Two posts carry a small bridge from which a sensitive load cell hangs, and any give or difference in height between them disturbs the reading. Each stands in a 30.1 mm wide channel of a floor plate, held by two M3 screws from below 16 mm apart, and the bridge rests 75.3 mm above the channel's bottom on two more M3 screws at the same pitch. A cover is fixed to the side of a post by an M4 screw 51 mm up and 10 mm ahead of its middle; each post carries up to 15 N, indoors, and two are made a year.

Stiffness and equal height matter here, not strength. A plain block of 6061-T6, 30 x 8 x 75.3 mm, does it. Under 15 N it stretches by less than 0.0001 mm.

The 30 mm width fits the channel with 0.1 mm of play, so the channel sets the post square. The 8 mm thickness leaves 2.5 mm of metal on each side of the M3 threads in the ends. These are 9 mm deep, three diameters.

The height is held to 0.04 mm from the foot, which keeps the bridge level across the pair. The M4 thread for the cover goes right through, so the same piece serves on either side. It is milled flat first and then tapped at both ends.

The model, in CadQuery:

```python
"""Upright."""

import cadquery as cq

PITCH = {2.5: 0.45, 3: 0.5, 4: 0.7, 5: 0.8, 6: 1.0}  # ISO 261 coarse
TAP_DEPTH = {2.5: 10, 3: 9, 4: 10.5, 5: 13, 6: 15}
AXIS_H = 38  # roller axis over the floor
REGISTER = 1
SEAT_H = AXIS_H + REGISTER
FRAME_X = -122
FRAME_L = 30
FRAME_HOLES = 16
UPRIGHT_T = 8
HOLDER_H = 22
LEAF_T = 0.3
LEAF_TOP = HOLDER_H / 2 + LEAF_T
YOKE_T = 5
CELL_H = 22
NEST_DEPTH = 1
YOKE_TOP = LEAF_TOP + YOKE_T
CELL_Z = YOKE_TOP - NEST_DEPTH
BRIDGE_Z = CELL_Z + CELL_H - NEST_DEPTH
MOTOR_X = 58
BULKHEAD_T = 8
BULKHEAD_X = MOTOR_X - BULKHEAD_T / 2
COVER_SCREW_X, COVER_SCREW_Z = [FRAME_X - 10, BULKHEAD_X], 12


def tapped(body, m, face, points, depth=None):
    """Blind threads, with the tap drill three pitches deeper."""
    depth = depth or TAP_DEPTH[m]
    return (
        body.faces(face)
        .workplane(origin=(0, 0, 0))
        .pushPoints(points)
        .hole(m, depth)
        .pushPoints(points)
        .hole(m - PITCH[m], depth + 3 * PITCH[m])
    )


height = SEAT_H + BRIDGE_Z
upright = cq.Workplane("XY").box(FRAME_L, UPRIGHT_T, height, centered=(True, True, False))
for face in ("<Z", ">Z"):
    upright = tapped(upright, 3, face, [(s * FRAME_HOLES / 2, 0) for s in (-1, 1)])
upright = (
    upright.faces("<Y")
    .workplane(origin=(COVER_SCREW_X[0] - FRAME_X, 0, SEAT_H + COVER_SCREW_Z))
    .hole(4)  # M4
)

result = upright
```
